The tower of a laboratory robot holds a belt, a rail and circuit boards that must be covered from above, in front and behind, yet stay open to service. Heights are from the bench. Two end plates stand 680 mm apart, each 170 mm deep with its top at 598 mm and 18 mm rounded corners; the cover should run flush between them. Just inside stand two 12 mm support plates, 1.5 mm smaller all round, with M3 threads 6 mm in from each end plate: two on top, 60 mm either side of the middle, one in front at 553 mm and one behind at 420 mm. The arm's neck and leads sweep the whole width in front, up to 502 mm; the upper rail starts at 510 mm. Behind, a wall ends at 379 mm. A tube guide, held to the arm by six screws, arches over the tower from front to back, 11 mm above it, and moves with the arm. The arm's body passes 3 mm in front of the tower, up to 526 mm, and its flat cables move inside, up to 595 mm. Hands touch the cover daily. Yearly need: 300.

One piece of 1.5 mm 5052-H32 sheet, laser cut and bent twice, covers all three sides. This alloy takes the bends and then paint.

The bends are made over a round punch to 18 mm outside, so the cover continues the line of the end plates' corners. At 679 mm long it leaves 0.5 mm at each end. The 1.5 mm sheet fills the step down to the support plates, and so lies flush. That leaves 3 mm to the arm's body in front and 1.5 mm over the flat cables inside.

The front skirt is 90 mm deep and ends at 508 mm: 6 mm above the sweeping leads, but low enough to hide the rail. The rear skirt is 218 mm deep and ends 1 mm above the wall.

Eight 4 mm holes give the M3 screws 0.5 mm of play all round, which takes up bending error. Button heads, 1.65 mm high, are low enough for the guide overhead. Under the guide the cover can rise only 11 mm, so for service the guide's six screws come out and it is lifted away first. Hands must keep off the whole cover while the arm runs, because the guide sweeps across its top and back, and the arm's body along its front. The edges that hands meet are chamfered 0.3 mm before painting.

The part in OpenSCAD (millimetres):

```openscad
// Top cover.

$fn = 96;

SHEET = 1.5;
EDGE_BREAK = 0.3;  // the chamfer on cut edges that a hand meets
TOWER_FRONT = 165;
TOWER_BACK = 335;
TOWER_TOP = 598;
TOWER_R = 18;
TOWER_Y = (TOWER_FRONT + TOWER_BACK) / 2;
PLATE_T = 12;
COLUMN_X = 340;
INNER_X = COLUMN_X - PLATE_T;
COVER_FRONT_Z = 508;
COVER_BACK_Z = 380;
COVER_SCREW_X = INNER_X + PLATE_T / 2;
COVER_WIDTH = 2 * COLUMN_X - 1;
SCREW_HOLE_D = 4;
eps = 0.1;

// Each screw: its seat on the right, and the turn that points its hole into the sheet
COVER_SCREWS = [
    [[COVER_SCREW_X, TOWER_Y - 60, TOWER_TOP], [180, 0, 0]],
    [[COVER_SCREW_X, TOWER_Y + 60, TOWER_TOP], [180, 0, 0]],
    [[COVER_SCREW_X, TOWER_FRONT, 553], [-90, 0, 0]],
    [[COVER_SCREW_X, TOWER_BACK, 420], [90, 0, 0]]
];

function arc(y, z, r, start) =
    [for (k = [0 : $fn / 4]) let (a = start + k * 360 / $fn) [y + r * cos(a), z + r * sin(a)]];

function reversed(points) = [for (k = [len(points) - 1 : -1 : 0]) points[k]];

// Both bends as (y, z) points from back to front, inset from the outside of the sheet
function bends(inset) = concat(
    arc(TOWER_BACK - TOWER_R, TOWER_TOP - TOWER_R, TOWER_R - inset, 0),
    arc(TOWER_FRONT + TOWER_R, TOWER_TOP - TOWER_R, TOWER_R - inset, 90)
);

// The end of a skirt with both edges broken, from low y to high y
function skirt_end(y, z, edge = EDGE_BREAK) = [
    [y, z + edge], [y + edge, z],
    [y + SHEET - edge, z], [y + SHEET, z + edge]
];

// A (y, z) profile, extruded along x about the middle
module prism(length) {
    rotate([90, 0, 90])
        linear_extrude(length, center = true)
            children();
}

module folded() {
    polygon(concat(
        bends(0),
        skirt_end(TOWER_FRONT, COVER_FRONT_Z),
        reversed(bends(SHEET)),
        skirt_end(TOWER_BACK - SHEET, COVER_BACK_Z)
    ));
}

// The space within the broken outer edges at both ends of the cover
module broken_ends() {
    bottom = COVER_BACK_Z - 1;
    hull()
        for (inset = [-eps, EDGE_BREAK + eps])
            prism(COVER_WIDTH - 2 * EDGE_BREAK + 2 * inset)
                polygon(concat(
                    bends(inset),
                    [[TOWER_FRONT + inset, bottom], [TOWER_BACK - inset, bottom]]
                ));
}

module drill(d, depth) {
    translate([0, 0, -eps])
        cylinder(d = d, h = depth + 2 * eps);
}

difference() {
    intersection() {
        prism(COVER_WIDTH) folded();
        broken_ends();  // at the ends it runs on round the bends and down the skirts
    }
    for (side = [-1, 1], screw = COVER_SCREWS)
        translate([side * screw[0].x, screw[0].y, screw[0].z])
            rotate(screw[1])
                drill(SCREW_HOLE_D, SHEET);
}
```
